We need 500 a year of the housing that tilts a robot's tool 120° each way and holds the last gear stage; distances are from the point where the tilt and tool axes cross. It swings in a fork with cheeks 40 mm either side and a back wall 56 mm behind, which falls back to 58 mm at 16 mm above and below and to 87 mm at 58 mm, and whose corners, 43 mm to each side, are rounded at 10 mm. With the tool straight ahead, a 3 mm pin through the right cheek, 42 mm behind, finds its zero. The housing takes on its left a 72 × 9 mm bearing from 25 mm out, a Ø76 sleeve that reaches in to 34.5 mm, and a Ø50.4 flexible gear cup, screwed on 17.5 mm out over a 0.15 mm diamond-coated friction shim by eight M3 on Ø24 round a Ø16 pilot, and on its right a 42 × 7 mm bearing from 31 mm out. In front come a Ø82 nose at 56 mm, whose Ø64 spigot and gear ring reach back to 40 and the ring's eight screw heads on Ø54 to 37, with eight M3 on Ø73, and a Ø24 shaft carrier flanged at 32 mm with four M3 on Ø32, while two mitre gears of 20 teeth, module 1, mesh in the middle; the cup's peak torque is 70 N m.

Three sets of bores meet in a small block, and their squareness decides how the mitre gears run. A356 aluminium keeps it light at the end of the arm. It is sand cast without a core: the hollows at left and right open outward, so the pattern forms them, and the front is bored from the solid.

The barrel is 78 mm wide, which leaves 1 mm to each cheek, and about Ø105, which leaves some 3.5 mm to the back wall and 1.8 mm to the rounds in its corners. A Ø80 neck carries the nose, and at 120° it passes the back wall with 2.2 mm to spare.

The cup's 70 N m at 12 mm radius is 5.8 kN, or 0.73 kN for each of eight screws. It acts sideways, so friction must carry it: tightened to 1.6 N m, an M3 clamps with some 2.7 kN, which takes a coefficient of 0.27. Bare metal gives about 0.15 and would slip; the diamond-coated shim gives some 0.5 and must never be left out. The threads are 7.5 mm deep and the screws fill 6.5 mm of that, over two diameters, as befits aluminium; the Ø24 bore cuts into the two foremost and leaves them 6 mm at the shallowest, still two diameters. Each bearing seat has a 1 mm relief at its floor, so that the inner ring turns free. The Ø33 chamber in the middle gives the gears room.

CAD program (build123d, mm):

```python
"""Wrist housing."""

import math
from functools import cache
from typing import NamedTuple
from build123d import *

DRAFT = math.tan(math.radians(1.2))
LEAD = 0.5  # lead-in of bores and spigots
PITCH = {3: 0.5, 4: 0.7, 5: 0.8, 6: 1, 8: 1.25, 10: 1.5, 12: 1.75, 16: 2}
TAP_DRILL = {3: 2.5, 4: 3.3, 5: 4.2, 6: 5, 8: 6.8, 10: 8.5, 12: 10.2, 16: 14}
SLEEVE_PILOT = 76
WRIST_R = 52
WRIST_HALF = 39
NECK_D = 80
NOSE_REAR = 56
NOSE_PCD = 73
J5_SEAT, J5_BEARING_Y, J6_SEAT = 39, 25, 46.6
SPLINE_ROOM = 64
CARTRIDGE_D = 24
CARTRIDGE_SEAT = 32
CARTRIDGE_PCD = 32


class Gearset(NamedTuple):
    """A strain wave cup set. The circular spline seats on z = 0; the cup hangs below it."""
    size: int
    d: float
    width: float
    pcd: float
    screw: int
    length: float
    hub_over: float
    hub_d: float
    bore: float
    boss_d: float
    boss_bore: float
    boss_pcd: float
    boss_holes: int
    grams: tuple  # spline, cup, wave generator

    @property
    def pitch_d(self):
        return 2.54 * self.size

    @property
    def cup_end(self):
        return self.hub_over + self.width - self.length

    @property
    def boss_top(self):
        return self.cup_end + round(0.084 * self.pitch_d, 1)


SET_20 = Gearset(20, 70, 7.5, 62, 3, 33.5, 4.7, 20.9, 8, 32, 16, 24, 8, (97, 45, 84))
SET_17 = Gearset(17, 60, 6.5, 54, 3, 32.5, 4.6, 18.8, 8, 27.2, 11, 19, 6, (61, 30, 45))
FOIL = 0.15  # a diamond-coated friction shim under each flexspline, so that its screws hold the peak torque
J5_BEARING = (55, 72, 9)
SUPPORT_BEARING = (30, 42, 7)
WRIST_PIN = 3
J5_ZERO = (-42, 0)


def polar(r, angle):
    return r * math.cos(math.radians(angle)), r * math.sin(math.radians(angle))


def ring(pcd, count, start=0):
    return [polar(pcd / 2, start + 360 * k / count) for k in range(count)]


def facing(way, at, x=0, y=0, z=0):
    """The plane whose normal points that way, at that place along the axis. On the X planes its own x and y run along Y and Z, on the Y planes along X and Z."""
    sign, axis = (1 if way[0] == "+" else -1), way[1]
    origin = {"X": (at, y, z), "Y": (x, at, z), "Z": (x, y, at)}[axis]
    return Plane(origin, x_dir={"X": (0, sign, 0), "Y": (-sign, 0, 0), "Z": (1, 0, 0)}[axis], z_dir=[sign * (axis == a) for a in "XYZ"])


def outline(points):
    """A face through corners (x, y) or (x, y, radius)."""
    stops = []
    for before, here, after in zip(points[-1:] + points[:-1], points, points[1:] + points[:1]):
        p = Vector(*here[:2])
        if len(here) == 2 or not here[2]:
            stops.append([p])
            continue
        a, b = (Vector(*before[:2]) - p).normalized(), (Vector(*after[:2]) - p).normalized()
        half = math.radians(a.get_angle(b)) / 2
        stops.append([p + a * (here[2] / math.tan(half)), p + (a + b).normalized() * (here[2] / math.sin(half) - here[2]), p + b * (here[2] / math.tan(half))])
    edges = []
    for here, after in zip(stops, stops[1:] + stops[:1]):
        if len(here) == 3:
            edges.append(Edge.make_three_point_arc(*here))
        if (after[0] - here[-1]).length > 1e-6:
            edges.append(Edge.make_line(here[-1], after[0]))
    face = Face(Wire(edges))
    return face if face.normal_at().Z > 0 else -face


def panel(x0, x1, y0, y1, r=0):
    return outline([(x0, y0, r), (x1, y0, r), (x1, y1, r), (x0, y1, r)])


def section(x0, x1, below, above, r):
    """A rounded section whose sides lean in from the parting line y = 0 by the draft."""
    return outline([(x1, 0), (x1 - above * DRAFT, above, r), (x0 + above * DRAFT, above, r), (x0, 0), (x0 + below * DRAFT, -below, r), (x1 - below * DRAFT, -below, r)])


def spun(points, at=Plane.XY):
    """The outline (radius, height, corner radius), revolved about the plane's normal."""
    return Solid.revolve(at * (Plane.XZ * outline(points)), 360, Axis(at.origin, at.z_dir))


def prism(face, at, high):
    return Solid.extrude(at * face, at.z_dir * high)


def between(axis, low, high, pull="Y", reach=150):
    """The slab from low to high along an axis, with draft on both faces: it is that thick at reach from the parting."""
    along, up = (Vector(*[a == b for b in "XYZ"]) for a in (axis, pull))
    at, over = Plane((0, 0, 0), x_dir=along, z_dir=along.cross(up)), reach * DRAFT
    return prism(section(low - over, high + over, 300, 300, 0), at.offset(-600), 1200)


class Facing(NamedTuple):
    """A face milled flat: all that stands over the plane within the outline goes."""
    name: str
    at: Plane
    shape: Face
    high: float = 7

    def solids(self):
        return [prism(self.shape, self.at, self.high)]


class Seat(NamedTuple):
    """A round recess whose floor is the plane. rough: the hole that is there already; a fit has a lead-in at its mouth; back: a face that looks away from the spindle."""
    name: str
    at: Plane
    d: float
    high: float
    rough: float = 0
    fit: bool = False
    back: bool = False

    def solids(self):
        r, mouth = self.d / 2, [(self.d / 2, self.high - LEAD), (self.d / 2 + LEAD, self.high)]
        return [spun([(0, 0), (r, 0), *(mouth if self.fit else [(r, self.high)]), (0, self.high)], self.at)]


class Holes(NamedTuple):
    """Holes down from the plane. kind: drill, tap, ream, flat (a counterbore or spot face) or bore (a counterbore that fits); over: metal above the plane."""
    name: str
    at: Plane
    points: list
    d: float
    deep: float
    kind: str = "drill"
    through: bool = False
    over: float = 0

    @property
    def drill(self):
        return {"tap": TAP_DRILL.get(self.d), "ream": round(self.d, 1) - 0.2, "bore": self.d - 0.3}.get(self.kind, self.d)

    @property
    def drilled(self):
        """How deep the drill's full diameter goes."""
        if self.kind == "tap":
            return self.deep + PITCH[self.d] * (4 if self.through else 2)
        return self.deep + (self.kind == "ream") + 0.5 * self.through

    def solids(self):
        r, core = self.d / 2, self.drill / 2
        if self.kind in ("flat", "bore"):
            end = [(0, -self.deep)]
        else:
            end = [(core, -self.deep)] * (core < r) + [(core, -self.drilled)] * (self.drilled > self.deep) + [(0, -self.drilled - core * math.tan(math.radians(20)))]
        one = spun([(0, self.over), (r, self.over), (r, -self.deep), *end])
        return [one.moved(self.at.location * Pos(x, y)) for x, y in self.points]


def machine(cuts):
    """Takes each machined feature out of the part being built."""
    for cut in cuts:
        add(cut.solids(), mode=Mode.SUBTRACT)


J5_CUP_END = J5_SEAT + SET_20.cup_end - FOIL  # the face under the flexspline's friction shim
MITRE_ROOM = 10


@cache
def wrist_skin():
    half = WRIST_HALF + 2
    with BuildPart() as skin:
        add(spun([(0, -half), (WRIST_R - 0.4, -half), (WRIST_R - 0.4 + half * DRAFT, 0), (WRIST_R - 0.4, half), (0, half)], facing("+Y", 0)))
        add(Solid.make_cylinder(NECK_D / 2, NOSE_REAR + 9, facing("+X", 0)) & between("X", -9, NOSE_REAR + 1.5, reach=NECK_D / 2))
        add(spun([(0, J5_CUP_END + 2), (24, J5_CUP_END + 2, 3), (26, J5_BEARING_Y + 2, 2), (33, J5_BEARING_Y + 2, 2), (34, half + 1), (0, half + 1)], facing("+Y", 0)), mode=Mode.SUBTRACT)
        add(spun([(0, 1), (12.5, 1, 3), (15, half + 1), (0, half + 1)], facing("-Y", 0)), mode=Mode.SUBTRACT)
    return skin.part


J6_SCREWS = [polar(SET_17.pcd / 2, a) for a in range(15, 360, 30) if abs(polar(1, a)[0]) < 0.9]


def wrist_cuts():
    left, right, front = facing("+Y", 0), facing("-Y", 0), facing("+X", 0)
    spline, support = J6_SEAT - SET_17.width - 0.5, WRIST_HALF - 1 - SUPPORT_BEARING[2]
    return [Facing("left face", left.offset(WRIST_HALF), panel(-62, 55, -55, 55), 3),
            Seat("J5 bearing seat", left.offset(J5_BEARING_Y), J5_BEARING[1], J5_BEARING[2], 50, fit=True),
            Seat("sleeve clearance", left.offset(J5_BEARING_Y + J5_BEARING[2]), SLEEVE_PILOT + 1, WRIST_HALF - J5_BEARING_Y - J5_BEARING[2], 64),
            Seat("inner ring relief", left.offset(J5_BEARING_Y - 1), 67, 1, 48),
            Seat("cup room", left.offset(J5_CUP_END), 54, J5_BEARING_Y - 1 - J5_CUP_END),
            Seat("clamp ring pilot", left.offset(MITRE_ROOM - 4), SET_20.boss_bore, J5_CUP_END - MITRE_ROOM + 4, fit=True),
            Holes("flexspline screws", left.offset(J5_CUP_END), ring(SET_20.boss_pcd, 8, 22.5), 3, J5_CUP_END - MITRE_ROOM, "tap", True),
            Facing("right face", right.offset(WRIST_HALF), panel(-55, 62, -55, 55), 3),
            Seat("support bearing seat", right.offset(support), SUPPORT_BEARING[1], WRIST_HALF - support, 28, fit=True),
            Seat("inner ring relief", right.offset(support - 1), 38, 1, 28),
            Seat("mitre room", right.offset(-MITRE_ROOM), 33, support - 1 + MITRE_ROOM),
            Holes("zero pin", right.offset(WRIST_HALF), [J5_ZERO], WRIST_PIN, 6, "ream"),
            Facing("nose face", front.offset(NOSE_REAR), panel(-43, 43, -43, 43), 4),
            Seat("nose pilot", front.offset(spline), SPLINE_ROOM, NOSE_REAR - spline, fit=True),
            Seat("cartridge seat", front.offset(CARTRIDGE_SEAT), 43, spline - CARTRIDGE_SEAT),
            Seat("cartridge pilot", front.offset(6), CARTRIDGE_D, CARTRIDGE_SEAT - 6, fit=True),
            Holes("cartridge screws", front.offset(CARTRIDGE_SEAT), ring(CARTRIDGE_PCD, 4, 45), 3, 8.5, "tap"),
            Holes("room for the spline's screws", front.offset(spline), J6_SCREWS, 7, 3, "flat"),
            Holes("nose screws", front.offset(NOSE_REAR), ring(NOSE_PCD, 8, 22.5), 3, 11.5, "tap")]


with BuildPart() as wrist:
    add(wrist_skin())
    machine(wrist_cuts())

result = wrist.part
```
